Under the tank of a spraying drone we want one carrier for pump, flowmeter and height radar, so that they can be built up on the bench.

Datum: the tank's centre line on the carrier's top face; x right, y to the rear.
- Four M5 spacers, 10 mm across, come down at x = ±26, y = 9 and -17.
- Pump, on top: 60 x 48 mm, centred at y = -90, M3 at x = ±20, y = -76 and -104.
- Flowmeter, on top: 20 x 28 mm, centred at x = 42, y = -18, M3 at y = -27 and -9.
- Radar, below: 72 mm square, centred at y = -84, M3 at x = ±26, y = -57. It has a foot 4 mm high at each screw, which leaves room for the heads of the pump's screws.
- An 8 mm hose crosses on top at y = 65 and needs tying down.

Together they weigh 0.49 kg and see 3 g. Spray and wash water reach everything. We need 200.

All faces that matter are level with each other, so a flat plate is enough. I rout it from 2.5 mm phenolic laminate, which does not corrode and needs no coating. It weighs about 40 g, half as much as aluminium of that thickness.

Pump and radar hang out in front of the spacers. At 3 g they pull with about 14 N, at most 73 mm ahead of the front pair, which makes up to 1 N m. The plate there is 88 mm wide less two screw holes, and the stress is at most about 12 MPa.

The outline follows what it carries. It is 68 mm wide under the pump, with a wing out to x = 54 only where the flowmeter sits. To the rear it narrows to a 24 mm tail for the hose. Two slots of 8 x 3 mm in the tail, 10 mm apart, take a cable tie over the hose. The corners are rounded to 4 mm.

CAD program (CadQuery, mm):

```python
"""Pump plate. z = 0 is its underside; the brief's datum is on the top face, at z = 2.5."""

import cadquery as cq


def corners(x, y):
    return [(x, y), (-x, y), (-x, -y), (x, -y)]


CLEAR = {3: 3.4, 4: 4.5, 5: 5.5, 6: 6.6}
PLATE_T = 2.5
SUMP_BOSSES = [(x, y - 4) for x, y in corners(26, 13)]
PUMP_PLATE = [(34, -118), (34, -42), (54, -36), (54, 0), (34, 16), (12, 24), (12, 76), (-12, 76), (-12, 24), (-34, 16), (-34, -118)]
TIE_Y, TIE_PITCH, TIE_SLOT = 65, 10, (8, 3)
PUMP_Y = -90
PORT_X = 42
PUMP_SCREWS = [(x, PUMP_Y + y) for x, y in corners(20, 14)]
RADAR_SCREWS = [(-26, -57), (26, -57)]
METER_Y = -18
METER_SCREWS = [(PORT_X, METER_Y - 9), (PORT_X, METER_Y + 9)]

plate = (
    cq.Workplane("XY")
    .polyline(PUMP_PLATE)
    .close()
    .extrude(PLATE_T)
    .edges("|Z")
    .fillet(4)
    .faces(">Z")
    .workplane(origin=(0, 0, PLATE_T))
    .pushPoints(SUMP_BOSSES)
    .hole(CLEAR[5])
    .pushPoints(PUMP_SCREWS + RADAR_SCREWS + METER_SCREWS)
    .hole(CLEAR[3])
    .pushPoints([(0, TIE_Y - TIE_PITCH / 2), (0, TIE_Y + TIE_PITCH / 2)])
    .slot2D(*TIE_SLOT)
    .cutThruAll()
)

result = plate
```
